This part clamps a measuring frame to its bogie bracket and lets the frame be set ±40 mm in height while staying plumb. All positions are from the middle of the frame's flat clamp face, 162 mm wide and 200 mm high: four M16 threads at ±57 mm along the track and ±25 mm in height, with 40 mm washers; two 10 mm dowels standing 7 mm proud at (26, 50) and (−26, −50), or on the frame's other side at (26, −50) and (−26, 50); and at the centre a 20 mm pin whose loose 28 mm collar, 2 mm thick, floats ±0.5 mm from a place 0.5 mm off the face. The bracket's 20 mm steel flange stands square to the face, its rear side 88 mm forward, and a lug for the height screw is attached 69 mm above the middle. Each of the 24 made a year carries 16.5 kN down in the worst shock, outdoors.

Friction can hold any height, so the part is a slotted plate: 15 mm S355, 169 mm long and 206 mm high, welded through to the flange.

Two slots take two M16 each. Their length, 50 + 80 + 16 = 146 mm, makes their ends the stops at ±40 mm. That leaves 30 mm of plate above and below; at the front slot they pass the rear bolts' load and half of the front ones', 12.4 kN / 900 mm² = 14 MPa in shear.

The dowels run in grooves 10.2 mm wide and 8 mm deep. Primer takes half the play, and 0.1 mm over 100 mm is 0.06° of lean. Blind grooves leave 7 mm of plate behind them. The same plate fits the frame's other side turned top to bottom, before flange and lug are welded on.

The pin passes a 24 mm slot. A 30 mm channel, 3 mm deep, gives its collar room to float but traps it. The outline and slots are laser-cut, and the grooves and channel milled. Sliding faces keep only primer, for grip.

The model, in build123d:

```python
"""Bracket leg."""

import math
from build123d import *

HEIGHT_RANGE = 40
SIDES = (-1, 1)
CLEAR = {3: 3.4, 4: 4.5, 5: 5.5, 6: 6.6, 8: 9, 10: 11, 12: 13.5, 16: 17.5}
DOWEL_FLOAT = 1
PLATE = 15
THICK = 20
HEAD_PLATE_W = 162
HEAD_PLATE_R = 14
HEIGHT_BOLT_PITCH = (114, 50)
HEIGHT_SLOT_L = HEIGHT_BOLT_PITCH[1] + 2 * HEIGHT_RANGE + 16  # its ends meet the M16 shanks
PLUMB_X = 26
PLUMB_PITCH = 100
PLUMB_D = 10
PLUMB_GROOVE = 8
PLUMB_PLAY = 0.2  # the primer takes half of it
JACK_PIN_D = 20
JACK_PIN_ROOM = 2
JACK_COLLAR_D, JACK_COLLAR_T, JACK_FLOAT = 28, 2, 0.5  # its collar lies loose behind the bracket's leg
JACK_CHANNEL = JACK_COLLAR_T + 2 * JACK_FLOAT
EAR_X = 108
LEG_FRONT = EAR_X - THICK
LEG_H = 206
Z = Vector(0, 0, 1)


def circle_of(d, count, start=0, centre=(0, 0)):
    turns = [math.radians(start + 360 * k / count) for k in range(count)]
    return [(centre[0] + d / 2 * math.cos(a), centre[1] + d / 2 * math.sin(a)) for a in turns]


def outline(points):
    """A face through corners (x, y, radius)."""
    with BuildSketch() as sketch:
        Polygon(*[p[:2] for p in points], align=None)
        for x, y, radius in points:
            if radius:
                fillet(sketch.vertices().sort_by_distance((x, y, 0))[0], radius)
    return sketch.sketch


PLUMB_DOWELS = [(side * PLUMB_X, side * PLUMB_PITCH / 2) for side in SIDES]


def height_track(width, centre=(0, 0)):
    """In the bracket's leg: the way of a pin of the head plate."""
    with BuildSketch(mode=Mode.PRIVATE) as track, Locations(centre):
        SlotCenterToCenter(2 * (HEIGHT_RANGE + DOWEL_FLOAT), width, rotation=90)
    return track.sketch


back, half = -HEAD_PLATE_W / 2, LEG_H / 2
with BuildPart() as leg:
    with BuildSketch():
        add(outline([(back, -half, HEAD_PLATE_R), (LEG_FRONT, -half, 0), (LEG_FRONT, half, 0), (back, half, HEAD_PLATE_R)]))
        with Locations(*circle_of(HEIGHT_BOLT_PITCH[0], 2)):
            SlotOverall(HEIGHT_SLOT_L, CLEAR[16], rotation=90, mode=Mode.SUBTRACT)
        SlotCenterToCenter(2 * HEIGHT_RANGE, JACK_PIN_D + 2 * JACK_PIN_ROOM, rotation=90, mode=Mode.SUBTRACT)
    extrude(amount=PLATE)
    for dowel in PLUMB_DOWELS:
        extrude(height_track(PLUMB_D + PLUMB_PLAY, dowel), amount=PLUMB_GROOVE, dir=Z, mode=Mode.SUBTRACT)
    extrude(height_track(JACK_COLLAR_D + JACK_PIN_ROOM), amount=JACK_CHANNEL, dir=Z, mode=Mode.SUBTRACT)

result = leg.part
```
